- Upright pin about which a front wheel steers; it also holds the stub axle. 40 a year.
- Datum: the wheel's axis, z = 0. The wheel's middle is 160 mm outboard of the pin's axis.
- Stub axle: spigot 40 mm across and 54 long, with a 60 mm shoulder seated 27 mm outboard of the pin's axis.
- Thrust bearing, bore 40, outside 60, standing on z = 147.
- Bushes, bore 40, at z = 160 to 200 and 300 to 340.
- A ring, bore 40, at z = 340.5 to 356.
- Steering arm with a 30 mm square hole, z = 356 to 381, held down by an M12 bolt and washer.
- On the left pin, a 10 mm steel lever at z = 133 to 143.
- Loads: 7.8 kN up at the wheel, 2 kN sideways at the ground (z = −355), 900 N m through the square.

At the bearing shoulder the loads add up to 7.8 × 0.160 + 2 × 0.502 = 2.25 kN m. The bushes fix the journal at 40 mm, so it sees 360 MPa. S355 would yield; 42CrMo4 leaves a reserve. It needs preheating, because stub axle and lever are welded on.

A sharp inner corner at this shoulder would raise the local stress to about three times the 360 MPa or more, and repeated loads could crack the pin. So a groove, 4 mm wide and 2 mm deep, is turned into the shoulder's face, and its 2 mm radius runs smoothly into the journal. The bearing's washer still stands on the face from 48 to 60 mm across, which lies under its balls' 50 mm circle.

The groove brings the local stress down to about 2.2 times. At rest the wheel carries about 3.4 kN, a quarter of the weeder's 1.4 t. That makes 3.4 × 0.160 = 0.54 kN m, or 87 MPa in the journal and 190 MPa in the groove, which 42CrMo4 bears without end. Knocks at the full loads still reach 2.2 × 360 = 790 MPa there, and very many of them could crack the pin.

The pin is turned in one piece. A 70 mm body reaches from z = −35 to the shoulder at 147 and leaves metal round the 40 mm cross bore for the stub. A milled flat, 62 mm high, seats the stub's shoulder.

Above, a 5 mm band of 40.02 grips the bearing's washer. The rest is 39.88, to keep play in the pressed bushes. Four flats, 29.85 across, are milled for the arm and let it slide on. The pin ends 0.5 mm below the arm's top, so the M12 bolt clamps the arm and not the pin.

CAD program (OpenSCAD, mm):

```openscad
/* Kingpin. */

$fn = 96;
eps = 0.01;

PIVOT_D = 40;
BOSS_D = 70;
END_THREAD = 28;
JOURNAL = PIVOT_D - 0.12;  // c8: play is left after the bosses are welded on their mandrels and the bushes pressed in

// from the wheel's axis
KINGPIN_FOOT = -35;
KINGPIN_SHOULDER = 147;
ARM_Z = 356;
ARM_T = 25;

// A quarter arc of (diameter, z) points, clockwise from an angle.
function arc(d, z, r, start) =
    [for (a = [start : -7.5 : start - 90]) [d + 2 * r * cos(a), z + r * sin(a)]];

// (diameter, z) points, by rising z
KINGPIN = [
    [66, KINGPIN_FOOT],
    [BOSS_D, KINGPIN_FOOT + 2],
    [BOSS_D, KINGPIN_SHOULDER - 1],
    [68, KINGPIN_SHOULDER],
    [48, KINGPIN_SHOULDER],
    // a groove rounds the inner corner, clear of the bearing's washer
    each arc(48 - 2, KINGPIN_SHOULDER - 1, 1, 0),
    each arc(40.02 + 4, KINGPIN_SHOULDER, 2, -90),
    [40.02, KINGPIN_SHOULDER + 5],
    [JOURNAL, KINGPIN_SHOULDER + 6],
    [JOURNAL, ARM_Z + ARM_T - 1.5],
    [38, ARM_Z + ARM_T - 0.5]
];

// the steering arm slides onto the kingpin, and its pinch bolt takes up the play
ARM_SQUARE = 30;
SQUARE_PLAY = 0.15;
KINGPIN_FLATS = ARM_SQUARE - SQUARE_PLAY;
STUB_SEAT = 27;
STUB_SEAT_HALF = 31;
STUB_BORE = 40;

top = KINGPIN[len(KINGPIN) - 1][1];

// A revolve about z of (diameter, z) points, closed along the axis.
module turned(profile) {
    rotate_extrude()
        polygon([
            for (p = profile) [p[0] / 2, p[1]],
            [0, profile[len(profile) - 1][1]],
            [0, profile[0][1]]
        ]);
}

difference() {
    turned(KINGPIN);

    // end thread
    translate([0, 0, top - END_THREAD])
        cylinder(d = 12, h = END_THREAD + eps);

    // square for the steering arm
    translate([0, 0, ARM_Z])
        linear_extrude(ARM_T)
            difference() {
                square(BOSS_D, center = true);
                square(KINGPIN_FLATS, center = true);
            }

    // seat and bore of the stub axle
    translate([STUB_SEAT, -BOSS_D, -STUB_SEAT_HALF])
        cube([BOSS_D - STUB_SEAT, 2 * BOSS_D, 2 * STUB_SEAT_HALF]);
    rotate([90, 0, 90])
        cylinder(d = STUB_BORE, h = 2 * BOSS_D, center = true);
}
```
